At the foot of a table lamp's tubular column, this piece ties the column to its base and passes the cord's sleeve. Taking the column's foot as 0, it sits in a 22.6 mm bore that ends in a shoulder 8 mm up; below are a sheet and an iron web with 16.5 mm holes, and a thin M16 x 1 nut, 3 mm thick, seats at 5.3 mm down. An 8 mm nylon sleeve runs down the axis and from 2.5 mm below 0 bends away on a 16 mm radius, the lowered arm lands on top with a ring 16.6 mm across, a 50 N push on the lamp's head rocks the column with 11.5 N m, and 3,000 are needed a year.

I turn it from mild steel, which brazes well into the column. The body is 22.5 mm across, leaving 0.05 mm all round for the braze, and 7.5 mm tall. Set against the shoulder, its underside stays 0.5 mm above the base, so the nut pulls the column's own end down hard.

The M16 x 1 stud is 9.8 mm long and reaches one pitch past the nut. Through the body the bore is 8.2 mm, which locates the sleeve. In the stud it opens to 12.5 mm, because the sleeve is already bending there and would foul a straight bore.

The weakest section is the thread relief, 14.7 mm outside and 12.5 inside, with 47 mm² of steel. Rocking about the column's edge adds 11,450 / 12.5 = 916 N, or about 20 MPa. The top is faced flat for the arm to land on.

The model, in CadQuery:

```python
"""Column plug. Its z = 0 is the body's underside, 0.5 mm above the column's foot."""

import cadquery as cq

BASE_H = 28.5
BASE_SINK = 4
COVER_T = 0.8
WEIGHT_SEAT_T = 4.5  # the iron web, where the nut seats
FLOOR_Z = BASE_H - BASE_SINK
WEIGHT_TOP = FLOOR_Z - COVER_T
SEAT_Z = WEIGHT_TOP - WEIGHT_SEAT_T
COLUMN_SEAT_D = 22.6  # bored for the plug
COLUMN_SEAT_L = 8
BRAZE_GAP = 0.05
EDGE = 0.5  # chamfer of turned pieces
STUD_D = 16
STUD_PITCH = 1
STUD_RELIEF = 2
STUD_RELIEF_D = 14.7
STUD_BORE = 12.5  # room for the bend of the base sleeve
NUT_T = 3
PLUG_H = 7.5  # the column's own end seats on the cover
PLUG_BORE = 8.2
PLUG_D = COLUMN_SEAT_D - 2 * BRAZE_GAP
PLUG_TOP = FLOOR_Z + COLUMN_SEAT_L
PLUG_Z = PLUG_TOP - PLUG_H
STUD_L = PLUG_Z - SEAT_Z + NUT_T + STUD_PITCH

plug = (
    cq.Workplane("XY", origin=(0, 0, -STUD_RELIEF))
    .circle(STUD_D / 2)
    .extrude(-(STUD_L - STUD_RELIEF))
    .faces("<Z")
    .edges()
    .chamfer(EDGE)
)
plug = plug.union(cq.Workplane("XY").circle(STUD_RELIEF_D / 2).extrude(-STUD_RELIEF))
plug = plug.union(cq.Workplane("XY").circle(PLUG_D / 2).extrude(PLUG_H))
plug = plug.cut(
    cq.Workplane("XY", origin=(0, 0, -STUD_L))
    .circle(PLUG_BORE / 2)
    .extrude(STUD_L + PLUG_H)
)
plug = plug.cut(cq.Workplane("XY").circle(STUD_BORE / 2).extrude(-STUD_L))
plug = plug.faces("<Z").edges(cq.selectors.RadiusNthSelector(0)).chamfer(EDGE)

result = plug
```
